- Closes the belt room at the back of a robot's elbow, and centres a fixed cable sleeve inside a hollow shaft that turns at up to 2,450 rpm.
- Datum: the shaft's axis, with x toward the motor.
- The housing's rim has a 72 mm radius round the axis and runs out to x = 149, where it is 78 mm wide.
- Threads in the rim: M4 at ±76° and ±145° on a 131 mm circle, and at x = 124, y = ±37.4. Two 4 mm dowels stand at ±110° on the same circle.
- The sleeve has a 44.98 mm pilot and a 68 mm flange with four M4 screws on a 57 mm circle. It clears the shaft by 1 mm all round. It runs 201 mm in from its flange, and a 6809 ball bearing with a 45 mm bore carries its far end.
- Both joints have gaskets, 0.8 mm thick when squeezed.
- Load: the sleeve and drag from its cables, about 50 N.
- Splashes and dust; 600 a year.

Only 1 mm separates the sleeve from a fast shaft, so position matters more than strength. Screws in clearance holes can't give it. The two dowels do, and their holes have a position tolerance of 0.02 mm.

The plate is flat 5 mm aluminium, 5052-H32. A laser cuts the outline to match the housing's rim. The 45 mm bore, the dowel holes and the screw holes are then made in one holding on the mill, so that the bore is true to the dowels.

Five millimetres gives the sleeve's four M4 screws full threads in the plate itself, without inserts, and gives the pilot a seat of useful length. That seat centres only this end of the sleeve: it is too short to keep 201 mm of tube straight, and the bearing holds the far end. Six M4 screws spread round the rim press the gasket. Paint protects the outside.

The model, in build123d:

```python
"""Rear plate."""

import math
from collections import namedtuple
from build123d import *

UP = Rot(0, 0, 0)
STOCK = 2.5  # on cast faces that are machined
LEAD_IN = 0.5
GASKET = 0.8
PIN_D = 4
Thread = namedtuple("Thread", "pitch clearance counterbore head key")
METRIC = {3: Thread(0.5, 3.4, 6, 5.5, 2.5), 4: Thread(0.7, 4.5, 8, 7, 3), 5: Thread(0.8, 5.5, 9.5, 8.5, 4), 6: Thread(1, 6.6, 11, 10, 5), 8: Thread(1.25, 9, 14, 13, 6), 10: Thread(1.5, 11, 17.5, 16, 8),
          12: Thread(1.75, 13.5, 20, 18, 10)}
Screws = namedtuple("Screws", "m length grip places")  # places: under the heads, +z outward; grip: from there to the tapped face


def circle_of(diameter, angles, z=0):
    return [Rot(0, 0, angle) * Pos(diameter / 2, 0, z) for angle in angles]


def evenly(count, start=0):
    return [start + 360 * k / count for k in range(count)]


Bearing = namedtuple("Bearing", "bore outer wide")
BEARING_6809 = Bearing(45, 58, 7)
HOUSING_R = 72
LOBE_END = 149
LOBE_HALF = 39
HOUSING = [(0, 0, HOUSING_R), (LOBE_END - 10, 10 - LOBE_HALF, 10), (LOBE_END - 10, LOBE_HALF - 10, 10)]  # about the shaft's axis: x, y, radius
REAR_PLATE_THICK = 5
REAR_PLATE_SCREWS = Screws(4, 12, REAR_PLATE_THICK + GASKET, circle_of(131, (76, 145, -145, -76), REAR_PLATE_THICK) + [Pos(124, y, REAR_PLATE_THICK) for y in (-37.4, 37.4)])
REAR_PINS = circle_of(131, (110, -110), -GASKET)  # two dowels centre the plate on the shaft's axis
SLEEVE_FLANGE_THICK = 4
SLEEVE_PILOT = BEARING_6809.bore
SLEEVE_SEAT = REAR_PLATE_THICK + GASKET
SLEEVE_SCREWS = Screws(4, 10, SLEEVE_FLANGE_THICK + GASKET, circle_of(57, evenly(4, 45), SLEEVE_SEAT + SLEEVE_FLANGE_THICK))


def tangents(circles, inset=0):
    """For each circle of an outline: its centre, its radius, and the angles at which the outline meets and leaves it."""
    circles = [(x, y, r - inset) for x, y, r in circles]
    normals = []
    for (x0, y0, r0), (x1, y1, r1) in zip(circles, circles[1:] + circles[:1]):
        normals.append(math.atan2(y1 - y0, x1 - x0) - math.acos((r0 - r1) / math.hypot(x1 - x0, y1 - y0)))
    return [(x, y, r, a, a + (b - a) % math.tau - math.tau * (r < 0)) for (x, y, r), a, b in zip(circles, normals[-1:] + normals, normals)]


def outline(circles, inset=0):
    """The face inside an outline of arcs and their common tangents."""
    arcs = [[Vector(x + r * math.cos(t), y + r * math.sin(t)) for t in (a, (a + b) / 2, b)] for x, y, r, a, b in tangents(circles, inset)]
    edges = []
    for arc, following in zip(arcs, arcs[1:] + arcs[:1]):
        edges += [Edge.make_three_point_arc(*arc), Edge.make_line(arc[2], following[0])]
    return Face(Wire(edges))


def prism(face, high, place=UP):
    return place * Solid.extrude(face, (0, 0, high))


def rod(diameter, low, high, place=UP):
    return place * Solid.make_cylinder(diameter / 2, high - low, Plane.XY.offset(low))


def revolved(profile, place=UP):
    """A profile of (diameter, z) turned about z. A third number chamfers that corner."""
    points = []
    for before, (d, z, *size), after in zip(profile[-1:] + profile, profile, profile[1:] + profile[:1]):
        here = Vector(d / 2, 0, z)
        points += [here + (Vector(p[0] / 2, 0, p[1]) - here).normalized() * size[0] for p in (before, after)] if size else [here]
    return place * Solid.revolve(Face(Wire.make_polygon(points)), 360, Axis.Z)


def cut(*tools):
    add(list(tools), mode=Mode.SUBTRACT)


def bore(place, diameter, depth, lead_in=LEAD_IN):
    """A seat sunk from a face, with its lead-in."""
    cut(revolved([(0, 0), (0, -depth), (diameter, -depth), (diameter, -lead_in), (diameter + 2 * lead_in, 0)], place))


def spot(places, diameter, above=2 * STOCK):
    """Spot faces: all that stands above each place is taken off."""
    cut(*(rod(diameter, 0, above, p) for p in places))


def drill(places, diameter, depth):
    cut(*(rod(diameter, -depth, 0, p) for p in places))


def clearance(screws, sunk=0, depth=None):
    """Clearance holes, counterbored from `sunk` above the heads' seats."""
    drill(screws.places, METRIC[screws.m].clearance, depth or screws.grip)
    if sunk:
        spot(screws.places, METRIC[screws.m].counterbore, sunk)


def tap(places, m, depth, pitch=None):
    """Blind threads, with the tapping drill's run-out under them."""
    pitch = pitch or METRIC[m].pitch
    floor = depth + 2 * pitch
    cut(*(revolved([(0, 0), (0, -floor - 0.3 * (m - pitch)), (m - pitch, -floor), (m - pitch, -depth), (m, -depth), (m, 0)], p) for p in places))


def mouths(screws):
    return [p * Pos(0, 0, -screws.grip) for p in screws.places]


def thread_depth(screws):
    return screws.length - screws.grip + 2 * METRIC[screws.m].pitch


def tapped(screws, through=0):
    """The threads that a set of screws goes into: blind, or through a wall of that thickness."""
    if through:
        drill(mouths(screws), screws.m, through)
    else:
        tap(mouths(screws), screws.m, thread_depth(screws))


REAR_PIN_HOLES = [p * Pos(0, 0, GASKET + REAR_PLATE_THICK) for p in REAR_PINS]

with BuildPart() as plate:
    add(prism(outline(HOUSING), REAR_PLATE_THICK))
    bore(Pos(0, 0, REAR_PLATE_THICK), SLEEVE_PILOT, REAR_PLATE_THICK)
    drill(REAR_PIN_HOLES, PIN_D, REAR_PLATE_THICK)
    clearance(REAR_PLATE_SCREWS)
    tapped(SLEEVE_SCREWS, through=REAR_PLATE_THICK)

result = plate.part
```
